Design the middle length of a drone's wing spar, which carries bending from a slim tip tube into a larger inner tube. Taking the larger tube's outer end as zero and outboard as positive, the spar is bonded in a sleeve with a 36.3 mm bore from -100 to 0, passes ribs with 36.2 mm holes at 281, 550, 800 and 1037 mm, the last one 6 mm thick, and must take over a tip tube of 30 mm outside diameter that starts at 960 mm. At 3.8 g the bending is 0.7 kN m at zero and falls to less than 0.1 kN m at 1050 mm; the wing is closed but not dry, mass counts, and 48 are needed a year.

Sleeve and ribs settle the outside at 36 mm, so wall and material must carry the 0.7 kN m.

A 3 mm wall gives a section modulus of 2,370 mm³ and 295 MPa, which 7075-T6 bears with 480. A 1.5 mm wall would reach 520 MPa and yield.

The same wall leaves a 30 mm bore, almost the size of the tip tube. Honing it to 30.3 mm over the last 95 mm makes the socket, with room for glue and 2.85 mm of wall left. The tip tube goes in 90 mm, so no separate joining sleeve is needed, and the bending is small there.

The spar is 1170 mm long. It starts 20 mm inboard of the sleeve, so that the whole sleeve is bonded, and ends at 1050 mm, just past the last rib. It is sawn from stock tube; only the socket is worked.

A bare tube isn't fit for a wing that isn't dry: 7075-T6 pits and cracks in damp, and here nobody would see it. So once honed, the spar gets a chromate conversion coat and 0.02 mm of epoxy primer, inside and out, before it is bonded in. The fits leave at least 0.1 mm a side for primer and glue, of which the glue keeps 0.08 mm.

CAD program (CadQuery, mm):

```python
"""Outer spar, on Z from its inboard end, which lies at -120 in the brief; Z points outboard. The stations below count from the aircraft's middle: the brief's zero is 1800."""

import cadquery as cq

OUTER_SPAR = (36, 3, 1680, 2850)
TIP_SPAR = (30, 1.5, 2760, 3100)
TUBE_PLAY = 0.3


def tube(d, wall, length):
    """A sawn length of tube or bar on Z."""
    section = cq.Workplane("XY").circle(d / 2)
    if wall:
        section = section.circle(d / 2 - wall)
    return section.extrude(length)


def make_outer_spar():
    """Once honed, it gets a chromate conversion coat and 0.02 of epoxy primer, inside and out; it is drawn without them."""
    length = OUTER_SPAR[3] - OUTER_SPAR[2]
    return (
        tube(*OUTER_SPAR[:2], length)
        .faces(">Z")
        .workplane(origin=(0, 0, length))
        .hole(TIP_SPAR[0] + TUBE_PLAY, OUTER_SPAR[3] - TIP_SPAR[2] + 5)
    )


result = make_outer_spar()
```
